- Closes the front of a screw jack's housing and holds the guide through which the screw slides.
- Datum: the screw's axis, as (across, up) in mm.
- Guide: a plastic cup at (0, 0), pressed in from the front, with a seat 39 mm in diameter and 8 mm long.
- Three spacers behind the plate tie it to the gear case, with M4 screws at (-2, -28), (2, 37) and (44, 34).
- Folded housing: M3 screws enter from both sides at height 0, and from below at 9 across, all 4 mm behind the front face.
- Room: housing outside from -33 to 66 across and -35 to 45 up; its floor rises at 30° beyond 18.
- Load: no jack force. It steadies the screw, and takes 30 N when the jack is lifted by its housing.
- Visible, and wiped with disinfectant. 200 a year.

With so little load, the screws and the guide set this plate's sizes. M3 threads in the edges need metal on both sides, and the guide wants 8 mm of seat. One thickness of 8 mm serves both, with the threads in the middle of the edge.

The outline is laser cut from 6061-T6 to fill the housing, so the folded sheet lies against solid edges at both sides and the floor. Under the roof 0.5 mm stays free. One lower corner is cut at 30° for the rising floor.

The 39 mm bore is machined after cutting, because a press fit needs a truer wall than a laser leaves. A chamfer at its front leads the plastic in without shaving it.

The edge threads are 6 mm deep with 3 mm of drill run-out, which stops about 2.5 mm short of the bore at the near side. The three spacer holes are 4.5 mm, so the plate can settle before its screws are tightened. Black paint covers the face that shows.

The model, in CadQuery:

```python
"""Front plate."""

from math import radians, tan
import cadquery as cq

PLAY = 0.5
COVER_Y = (-33, 66)
COVER_Z = (-35, 45)
SHEET = 1.2
FRONT_X, FRONT_T = -238, 8
REAR_X, REAR_T = -110, 12
INSIDE_Y = (COVER_Y[0] + SHEET, COVER_Y[1] - SHEET)
INSIDE_Z = (COVER_Z[0] + SHEET, COVER_Z[1] - SHEET - PLAY)
BEVEL, BEVEL_Y = 30, 18  # the housing's floor rises at this angle, beyond this place across
COVER_SCREWS = [(FRONT_X + FRONT_T / 2, 0), (REAR_X + REAR_T / 2, 12)]
FLOOR_SCREW_Y = 9
STANDOFFS = [(-2, -28), (2, 37), (44, 34)]
GUIDE_D = 39

LEAD_IN = 0.4

TAP_DRILL = {3: 2.5, 4: 3.3, 5: 4.2, 6: 5, 8: 6.8}
TAP_RUN = 3  # drilled on beyond a blind thread


def tapped(at, along, d, depth):
    """A blind tapped hole, to subtract."""
    drill_r, drilled = TAP_DRILL[d] / 2, depth + TAP_RUN
    tool = (
        cq.Workplane("XZ")
        .polyline([
            (0, 0),
            (d / 2, 0),
            (d / 2, depth),
            (drill_r, depth),
            (drill_r, drilled),
            (0, drilled + drill_r / tan(radians(59))),
        ])
        .close()
        .revolve(360, (0, 0), (0, 1))
    )
    return tool.val().moved(cq.Plane(origin=at, normal=along).location)


def plate_blank(t):
    (y0, y1), (z0, z1) = INSIDE_Y, INSIDE_Z
    crease = BEVEL_Y - SHEET * tan(radians(BEVEL / 2))
    return (
        cq.Workplane("XY")
        .polyline([(y0, z0), (crease, z0), (y1, z0 + (y1 - crease) * tan(radians(BEVEL))), (y1, z1), (y0, z1)])
        .close()
        .extrude(t)
        .edges("|Z")
        .fillet(2)
    )


def edge_holes(t, height):
    """The cover's and the floor's M3 holes in a plate's edges: place, direction."""
    return [((INSIDE_Y[0], height, t / 2), (1, 0, 0)), ((INSIDE_Y[1], height, t / 2), (-1, 0, 0)), ((FLOOR_SCREW_Y, INSIDE_Z[0], t / 2), (0, 1, 0))]


EDGE_THREAD = 6
FRONT_WAYS = edge_holes(FRONT_T, COVER_SCREWS[0][1])

part = (
    plate_blank(FRONT_T)
    .cut(cq.Workplane("XY").circle(GUIDE_D / 2).extrude(FRONT_T))
    .faces("<Z")
    .edges(cq.selectors.RadiusNthSelector(-1))
    .chamfer(LEAD_IN)
    .cut(cq.Workplane("XY").pushPoints(STANDOFFS).circle(2.25).extrude(FRONT_T))
)
for at, along in FRONT_WAYS:
    part = part.cut(cq.Workplane(obj=tapped(at, along, 3, EDGE_THREAD)))

result = part
```
